This hub joins a sewer crawler's axle to a small rubber tyre and, at the corners, to a large wheel as well. Distances run outward from the axle's shoulder.
- Axle: 12 mm stub ending at 10 mm, shoulder 16.5 mm across, round-ended key 4 × 4 × 8 mm centred at 5.3 mm. An M5 end screw with a 15 mm washer holds the hub.
- A fixed bearing boss, 34 mm across, reaches out to −0.5 mm. The hub turns round it.
- Small tyre: 47 mm bore, stretched on; its inner rib is gripped between −9.5 and 5.5 mm.
- A 54 mm clamp ring with five M2.5 threads on a 41 mm circle closes the tyre's inner side.
- Large wheel: 3 mm web against a face at 7.5 mm, 18 mm centre bore, five M4 screws on a 28 mm circle.
- Loads: 700 N at 18 mm, and 5 N m.
- Wet, gritty sewage. 1,200 hubs a year.

Everything here is round about one axis, so the hub is turned from aluminium 6061, then drilled, tapped and broached. Anodising protects it, with threads and fits masked.

A 35.6 mm recess clears the bearing boss by 0.8 mm all round. The wheel's load so stays close to its bearing. Round the recess, a 48 mm core carries the tyre, and a 54 mm flange, 2 mm thick, holds its outer lip. The clamp ring holds the other. Its five screws enter from outside, with their heads sunk below the face so that the large wheel sits flat.

A 17.96 mm spigot centres that wheel. It ends at 10.5 mm, 0.5 mm beyond the axle, so the end screw clamps the hub and not the stub. The M4 threads go through the full 7.5 mm.

At 5 N m the key presses with 833 N / (4 × 1.5 mm), about 140 MPa, roughly half of the alloy's yield.

The part in OpenSCAD (millimetres):

```openscad
// Wheel hub, about Z. Z runs outward from the crawler's mid-plane; the axle's shoulder, the brief's zero, lies at z = 51.5.

$fn = 96;

BOSS_D = 34;
BOSS_FACE = 51;
HUB_BORE = 12;
HUB_SEAT = BOSS_FACE + 0.5;
HUB_RECESS_D = BOSS_D + 1.6;
HUB_KEY = 4;  // width
HUB_D = 54;
HUB_CORE_D = 48;
RING_TO = 42;
HUB_FLANGE = 57;
HUB_FACE = 59;
SPIGOT_D = 18;
SPIGOT_END = 62;
WHEEL_BOLTS = 5;
WHEEL_PCD = 28;
BEAD_PCD = 41;
BEAD_SEAT = 55.2;
CLEAR = 2.9;  // M2.5
COUNTERBORE = 5.3;  // more room round a cap screw's head than round its shank
KEY_DEPTH = 2.5;  // DIN 6885
KEY_HEIGHT = 4;
eps = 0.01;

module circle_of(pcd, count, start = 0) {
    for (k = [0 : count - 1])
        rotate([0, 0, start + 360 * k / count])
            translate([pcd / 2, 0, 0])
                children();
}

// A turned piece's half section: corners [r, z].
module half_section() {
    bore = HUB_BORE / 2 + 0.01;
    recess = HUB_RECESS_D / 2;
    core = HUB_CORE_D / 2;
    rim = HUB_D / 2;
    spigot = SPIGOT_D / 2 - 0.02;
    c = 0.5;
    spigot_c = 0.4;

    polygon([
        [bore, HUB_SEAT + c], [bore + c, HUB_SEAT],
        [recess, HUB_SEAT],
        [recess, RING_TO],
        [core - c, RING_TO], [core, RING_TO + c],
        [core, HUB_FLANGE],
        [rim, HUB_FLANGE],
        [rim, HUB_FACE - c], [rim - c, HUB_FACE],
        [spigot, HUB_FACE],
        [spigot, SPIGOT_END - spigot_c], [spigot - spigot_c, SPIGOT_END],
        [bore, SPIGOT_END]
    ]);
}

module plain_hole(d, depth) {
    translate([0, 0, -depth - eps])
        cylinder(d = d, h = depth + 2 * eps);
}

// From the seat of the screw's head.
module counterbored_hole(d, depth, head_d, above) {
    cylinder(d = head_d, h = above);
    translate([0, 0, -depth])
        cylinder(d = d, h = depth + eps);
}

module keyway(width, bore) {
    keyway_to = bore / 2 - KEY_DEPTH + KEY_HEIGHT + 0.2;
    translate([0, -width / 2, HUB_SEAT - 1])
        cube([keyway_to, width, SPIGOT_END - HUB_SEAT + 2]);
}

module wheel_hub() {
    difference() {
        rotate_extrude() half_section();

        translate([0, 0, HUB_FACE])
            circle_of(WHEEL_PCD, WHEEL_BOLTS)
                plain_hole(4, HUB_FACE - HUB_SEAT);

        translate([0, 0, BEAD_SEAT])
            circle_of(BEAD_PCD, WHEEL_BOLTS, 180)
                counterbored_hole(CLEAR, 14, COUNTERBORE, 4);

        keyway(HUB_KEY, HUB_BORE);
    }
}

wheel_hub();
```
